Two Ø25 guide rods rise from a press head, 180 mm apart, and move up and down with it over 310 mm. Their upper ends, each with an M10 thread, need tying together so that they keep their spacing. There are two such pairs per machine, hence 40 parts a year.

One pair also carries a small position magnet on a flat link, held by two M5 screws at 45 and 65 mm from the middle toward the front. Use the same part for both pairs.

The tied ends pass through a roof opening. Its edges are 26 mm from the rod centres at the outer side and at the rear, and 32 mm at the front. At the top of travel a cover is 60 mm above the rod ends (58 over the pair without the magnet), and link and magnet take 40 of that. A hard stop decelerates the head at about 4 m/s². Keep it light, as the brakes hold it.

Position matters more than strength here, as the part carries little beyond its own inertia. Its key features are two H7 seats, Ø25 and 5 mm deep, 180 mm apart. They hold the rods' spacing by fit, while M10 screws through Ø11 holes only clamp. A lead-in on each seat helps it on to both rods at once.

The bar is milled from 6061-T6 and anodised, at 220 x 40 x 15 mm about 0.33 kg. In steel it would weigh nearly three times as much. It reaches 20 mm beyond the rod centres on every side, leaving 6 mm to the nearest roof edge, and R10 corners finish it. With the rods sunk 5 mm, it stands 10 mm above their ends and leaves 10 mm over the magnet.

The two M5 threads run through the full 15 mm. The second pair simply leaves them empty.

The model, in build123d:

```python
"""Tie bar."""

import math
from collections import namedtuple
from functools import cache
from build123d import *

LEAD_IN = 0.5
ROD_D = 25
ROD_Y = 90
ROD_SEAT = 5
TIE_W, TIE_L, TIE_T, TIE_R = 40, 220, 15, 10
LINK_BOLTS = (45, 65)
SIDES = (-1, 1)
Z = (0, 0, 1)
NZ = (0, 0, -1)
CUT = Mode.SUBTRACT
PITCH = {3: 0.5, 4: 0.7, 5: 0.8, 6: 1, 8: 1.25, 10: 1.5, 12: 1.75, 16: 2}
CLEARANCE = {4: 4.5, 5: 5.5, 6: 6.6, 8: 9, 10: 11, 12: 13}
TAP_DRILL = {4: 3.3, 5: 4.2, 6: 5, 8: 6.8, 10: 8.5, 12: 10.2, 16: 14}
COUNTERBORE = {4: 8, 5: 10, 6: 11, 8: 15, 10: 18, 12: 20}
Drilling = namedtuple("Drilling", "at along d depth through tap thread recess sink fit", defaults=(True, 0, 0, None, 0, False))


def plain(points, along, d, depth, **more):
    return [Drilling(p, along, d, depth, **more) for p in points]


def clear(points, along, size, depth, recess=0, sunk=False):
    """Clearance holes for a screw, with a counterbore so deep, or a countersink for ISO 10642."""
    return plain(points, along, CLEARANCE[size], depth, recess=(COUNTERBORE[size], recess) if recess else None, sink=2.24 * size if sunk else 0)


def tapped(points, along, size, depth, through=False):
    """Tapped holes through a wall, or blind for a screw that goes in by depth."""
    thread = depth if through else math.ceil(depth + 1.5 * PITCH[size])
    return plain(points, along, TAP_DRILL[size], thread if through else thread + math.ceil(2 * PITCH[size]), through=through, tap=size, thread=thread)


def seat(points, along, d, depth, through=True, recess=None):
    """H7 bores with a lead-in."""
    return plain(points, along, d, depth, through=through, recess=recess, sink=(recess[0] if recess else d) + 2 * LEAD_IN, fit=True)


def on(point, normal=Z, x_dir=None):
    return Location(Plane(origin=point, x_dir=x_dir, z_dir=normal))


def outline(corners, plane=Plane.XZ):
    with BuildSketch(plane) as drawn:
        with BuildLine():
            Polyline(corners, close=True)
        make_face()
    return drawn.sketch


def turned(profile, mode=Mode.ADD):
    """A body of revolution about z from (diameter, z) corners."""
    revolve(outline([(d / 2, z) for d, z in profile]), Axis.Z, mode=mode)


def rounded(w, l, r, z=0, at=(0, 0), plane=Plane.XY):
    with BuildSketch(plane.offset(z)) as drawn:
        with Locations(at):
            if 2 * r < min(w, l):
                RectangleRounded(w, l, r)
            else:
                SlotOverall(max(w, l), min(w, l), rotation=0 if w > l else 90)
    return drawn.sketch


@cache
def cutter(h):
    bore = h.tap or h.d
    entry = h.recess[0] if h.recess else bore
    corners = [(0, 0), (h.sink, 0), (entry, (entry - h.sink) / 2)] if h.sink else [(0, 0), (entry, 0)]
    if h.recess:
        corners += [(entry, -h.recess[1]), (bore, -h.recess[1])]
    if h.tap and not h.through:
        corners += [(bore, -h.thread), (h.d, -h.thread)]
    end = h.depth + (1 if h.through else 0)
    with BuildPart() as tool:
        turned(corners + [(corners[-1][0], -end), (0, -end)])
    return tool.part


def drill(holes):
    add([on(h.at, -Vector(h.along)) * cutter(h._replace(at=None, along=None)) for h in holes], mode=CUT)


TIE_FIXINGS = clear([(s * ROD_Y, 0, TIE_T) for s in SIDES], NZ, 10, TIE_T)
TIE_HOLES = TIE_FIXINGS + seat([(s * ROD_Y, 0, 0) for s in SIDES], Z, ROD_D, ROD_SEAT, False) + tapped([(x, 0, TIE_T) for x in LINK_BOLTS], NZ, 5, TIE_T, True)
w = TIE_L
l = TIE_W
t = TIE_T
r = TIE_R
holes = TIE_HOLES

with BuildPart() as plate:
    extrude(rounded(w, l, r), amount=t)
    drill(holes)

result = plate.part
```
